Inside an oil-filled bushing, this insulation separates a live conductor from an earthed flange. Heights are from its lower end.

Interfaces:
- Conductor: 240 mm diameter.
- Five foils, 0.025 mm thick, embedded at radii 122 / 123.9 / 125.7 / 127.3 / 128.7; feet at 35 / 50 / 65 / 80 / 95; lengths 270 / 241 / 212 / 183 / 154. The outermost is earthed.
- A thin lead leaves the earthed foil sideways at 185.
- Flange bore 274 mm, from 122 to 232, with oil flowing between.
- Metal 12 mm below the lower end. Oil surface at 394 or higher on the axis when cold; tilt up to 30°.

Duty: 14 kV to earth, 125 kV impulse, oil at up to 105 °C. Every foil edge must lie inside insulation. One per bushing, 300 a year.

Kraft paper soaks up the oil and can be wound straight onto the conductor, with foils laid in at exact radii. One web makes the whole core.

It is wound to 260 mm diameter. That covers the earthed foil with 1.3 mm and leaves 7 mm of oil inside the flange.

The core is 320 mm long at the conductor. At each foil the web is slit 5 mm narrower at both ends, so the ends step back as the foils shorten. The tightest edge is the top of the first foil, at 305; the paper over it ends at 315.

The steps also help under tilt. The highest corner is at 122 mm radius, where 30° lowers the oil by 122 × tan 30° = 70 mm, against 74 available.

A 14 mm window through the outermost turns lets the lead out at 185. It stops at the earthed foil, so the graded layers stay whole.

The model, in build123d:

```python
"""Core paper. One web of kraft paper, with the foils between its turns."""

from build123d import *

BARREL_R = 120
CORE_R, CORE_Z, CORE_H, CORE_STEP = 130, 245, 320, 5  # its top stays under oil at -25 C and 30 degrees of tilt
FOIL_T = 0.025
FOILS = [(122, 35, 270), (123.9, 50, 241), (125.7, 65, 212), (127.3, 80, 183), (128.7, 95, 154)]  # radius, foot, length: nearly equal capacitors
LEAD_HOLE_D, LEAD_Z = 14, 430  # lets the tap lead out through the last turns
UP = (Align.CENTER, Align.CENTER, Align.MIN)


def radial(angle, r, z):
    """A place on the side, turned from the front by angle: its z points outward, its y upward."""
    return Rot(0, 0, angle) * Pos(0, -r, z) * Rot(90, 0, 0)


def band(r0, r1, z0, z1):
    """Section of a plain ring or groove."""
    return [(r0, z0), (r1, z0), (r1, z1), (r0, z1)]


with BuildPart() as core:
    with BuildSketch(Plane.XZ):
        Polygon(*band(BARREL_R, CORE_R, 0, CORE_H), align=None)
        for k, (r, z, _) in enumerate(FOILS, 1):
            for end in (0, CORE_H):  # slit narrower at each foil
                Polygon(*band(r, CORE_R, end - k * CORE_STEP, end + k * CORE_STEP), align=None, mode=Mode.SUBTRACT)
            Polygon(*band(r, r + FOIL_T, z, CORE_H), align=None, mode=Mode.SUBTRACT)  # the gap stays open above the foil
    revolve(axis=Axis.Z)
    with BuildPart(mode=Mode.SUBTRACT):  # window over the earth foil
        with Locations(radial(0, CORE_R, LEAD_Z - CORE_Z)):
            Cylinder(LEAD_HOLE_D / 2, CORE_R - BARREL_R)
        Cylinder(FOILS[-1][0], CORE_H, align=UP, mode=Mode.SUBTRACT)

result = core.part
```
